A Wi-Fi video board sits in a well under a toy drone's belly, and I need the lid. It closes the well and holds the board up against the hull.

All sizes in mm, from the floor under the rotors' centre, nose at −y. The well's mouth runs from x −9.4 to 9.4 and y −23.4 to 20.6, and the belly's surface is at z 8.6; nothing may hang below it. The board's underside is at z 10.7. Two 1.4 screws, heads 2.7 wide and 1.15 high, go up through the board at (6.5, −6.6) and (−6.5, 17.7). A 0.5 antenna lead comes out at about (8.7, −1.4).

The board gives off up to 1.7 W. The lid must come off for repair. Yearly need: 200,000.

The lid has to clamp, let heat out and stay flush. A shallow ABS tray, injection moulded, does all three.

It is 18.4 × 43.4 mm, which leaves 0.2 mm at the front and sides and 0.4 at the rear, where the gate's stub needs room. The plate is 1 mm thick. The rim stops 0.2 mm below the board, so only the two screw bosses touch it and the clamping force goes straight through to the hull.

Each boss is counterbored 1.2 mm deep for a 1.15 mm head, so the screws don't stand proud. That leaves 0.9 mm of plastic under the head.

Six slots, 10 × 1.2 mm, lie between the screws to vent the board. A 3 mm wide notch in the left edge lets the antenna lead out, so it needn't be threaded through a hole.

The model, in FreeCAD:

```python
"""Belly cover. A vented lid that clamps the video board"""

import FreeCAD as App
import Part
from FreeCAD import Vector
from math import radians, tan

WALL = 1.0
THIN = 0.9
DRAFT = 1.0
PLAY = 0.2
BELLY = 8.6
WELL_X = 9.4
WELL_FRONT = -23.4
WELL_REAR = 20.6
VENTS, VENT_PITCH, VENT_SIZE = 6, 3.0, (10.0, 1.2)
CLEAR_D = 1.7
HEAD_ROOM_D = 3.1
VIDEO_Z = BELLY + 2.1
VIDEO_SCREWS = [(6.5, -6.6), (-6.5, WELL_REAR - 2.9)]
COVER_SEAT, ANTENNA_NOTCH = VIDEO_Z - THIN, (5.0, 3.0)
ANTENNA_EXIT = (WELL_X + 0.6, -1.5)


def slope(angle):
    return tan(radians(angle))


def box(x0, x1, y0, y1, z):
    """A closed rectangular outline at height z."""
    points = [(x0, y0), (x1, y0), (x1, y1), (x0, y1), (x0, y0)]
    return Part.makePolygon([Vector(x, y, z) for x, y in points])


def inset(bounds, by):
    """The bounds x0, x1, y0, y1 with all sides moved inward."""
    x0, x1, y0, y1 = bounds
    return x0 + by, x1 - by, y0 + by, y1 - by


def pad(bounds, start, end, taper):
    """A rectangular block from start to end; it narrows toward end by taper."""
    narrowed = inset(bounds, abs(end - start) * slope(taper))
    return Part.makeLoft([box(*bounds, start), box(*narrowed, end)], True, True)


def pin(d, start, end, at=(0, 0), taper=0.0):
    """An upright round of diameter d at start, which narrows toward end by taper."""
    base, height = Vector(at[0], at[1], start), end - start
    if taper:
        return Part.makeCone(d / 2, d / 2 - height * slope(taper), height, base)
    return Part.makeCylinder(d / 2, height, base)


def slot(length, width, at):
    """A slot along x, centred on at, cut upward from the belly."""
    x, y = at
    r = width / 2
    h = length / 2 - r
    a, b = Vector(x - h, y - r, BELLY), Vector(x + h, y - r, BELLY)
    c, d = Vector(x + h, y + r, BELLY), Vector(x - h, y + r, BELLY)
    outline = Part.Wire([
        Part.LineSegment(a, b).toShape(),
        Part.Arc(b, Vector(x + h + r, y, BELLY), c).toShape(),
        Part.LineSegment(c, d).toShape(),
        Part.Arc(d, Vector(x - h - r, y, BELLY), a).toShape(),
    ])
    return Part.Face(outline).extrude(Vector(0, 0, 3))


def cover_counterbores():
    return [pin(HEAD_ROOM_D, BELLY, COVER_SEAT, at, DRAFT) for at in VIDEO_SCREWS]


plan = (-WELL_X + PLAY, WELL_X - PLAY, WELL_FRONT + PLAY, WELL_REAR - 2 * PLAY)     # the rear gap takes the gate's stub
cover = pad(plan, BELLY, VIDEO_Z - 0.2, DRAFT)
cover = cover.cut(pad(inset(plan, WALL), VIDEO_Z, BELLY + WALL, DRAFT))
floor_edges = [e for e in cover.Edges if abs(e.CenterOfMass.z - (BELLY + WALL)) < 0.01]
cover = cover.makeFillet(0.4, floor_edges)
for at in VIDEO_SCREWS:
    cover = cover.fuse(pin(HEAD_ROOM_D + 2 * THIN, BELLY + WALL / 2, VIDEO_Z, at, DRAFT)).removeSplitter()
    cover = cover.cut(pin(CLEAR_D, BELLY, VIDEO_Z, at))
for counterbore in cover_counterbores():
    cover = cover.cut(counterbore)

vent_y = sum(y for _, y in VIDEO_SCREWS) / 2
for i in range(VENTS):
    cover = cover.cut(slot(*VENT_SIZE, (0, vent_y + (i - (VENTS - 1) / 2) * VENT_PITCH)))
cover = cover.cut(slot(*ANTENNA_NOTCH, ANTENNA_EXIT))

result = cover.removeSplitter()
Part.show(result)
```
